The hook that locks a delivery robot's lid swings through 40° on a pin, which turns with it. Positions along the pin are from the hook's middle.

- Hook: steel plate 4 mm thick, bore 8.00 mm. It must sit fast on the pin, at a definite place.
- Two steel brackets, each 3 mm thick with a 6.2 mm hole, carry the pin. Their inner faces lie at +15 and −9 mm.
- Pin and hook should float endwise by a little under 1 mm, and can't be allowed to slip out of either bracket.
- The second bracket is fitted after the pin is in the first.
- A pull on the locked lid puts 500 N on the hook, square to the pin.
- Rainwater drips in, and nobody will oil it.
- 40 robots a year, one pin each.

Water without oil decides the material: stainless 303, which also turns well. The pin is a stepped round, 33.2 mm long.

The hook's seat is 8.04 mm, so it presses into the 8.00 mm bore with 0.04 mm of interference, up to an 11 mm collar that fixes its place. On the entering side the pin is relieved to 7.8 mm, so only the last few millimetres are pressed.

Each end is a 6 mm journal, 5 mm long, which reaches through its bracket with 1.6 mm or so to spare. The shoulders stand 23.2 mm apart between faces 24 mm apart. That gives 0.8 mm of float and keeps the pin in without clips.

The nearer bracket takes 500 × 16.5 / 27 = 306 N, at 10.5 mm from the hook. That is 3.2 N m, or 64 MPa in the 8 mm seat, well within this steel.

The part in build123d (millimetres):

```python
"""Claw pin. Pressed into the claw up to its collar; it turns in both brackets, between which its shoulders hold it."""

import math
from build123d import *

LATCH_T = 3
CLAW_T = 4
CLAW_BORE, CLAW_TIGHT, CLAW_COLLAR, CLAW_PIN, CLAW_PIN_L, CLAW_FLOAT = 8, 0.04, 11, 6, 5, 0.8  # the pin's press seat, collar and two journals
SERVO_LEG, PIN_LEG = -18, 9  # outer face of the bracket on the + side, inner face of the one on the - side; both with their signs reversed, at +18 and -9 along the pin


def outline(points, plane=Plane.XY, radius=0):
    """A closed outline of straight sides, its corners rounded to the radius."""
    with BuildSketch(plane) as sketch:
        with BuildLine():
            Polyline(*points, close=True)
        make_face()
        if radius:
            fillet(sketch.vertices(), radius)
    return sketch.sketch


def half_section(points):
    """Points (radius, z), to be revolved about z."""
    return outline(points, Plane.XZ)


def claw_journal(shoulder):
    """From its tip to its shoulder."""
    r, out = CLAW_PIN / 2, math.copysign(1, shoulder)
    return [(r - 0.5, shoulder + out * CLAW_PIN_L), (r, shoulder + out * (CLAW_PIN_L - 0.5)), (r, shoulder)]


SEAT_R, SERVO_SHOULDER, COLLAR_SHOULDER = (CLAW_BORE + CLAW_TIGHT) / 2, -SERVO_LEG - LATCH_T - CLAW_FLOAT / 2, CLAW_FLOAT / 2 - PIN_LEG
CLAW_SEAT = [*claw_journal(SERVO_SHOULDER), (SEAT_R - 0.12, SERVO_SHOULDER), (SEAT_R - 0.12, CLAW_T / 2 + 1), (SEAT_R, CLAW_T / 2), (SEAT_R, -CLAW_T / 2), (CLAW_COLLAR / 2, -CLAW_T / 2)]

with BuildPart() as pin:
    revolve(half_section([(0, SERVO_SHOULDER + CLAW_PIN_L), *CLAW_SEAT, (CLAW_COLLAR / 2, COLLAR_SHOULDER), *claw_journal(COLLAR_SHOULDER)[::-1], (0, COLLAR_SHOULDER - CLAW_PIN_L)]), Axis.Z)

result = pin.part
```
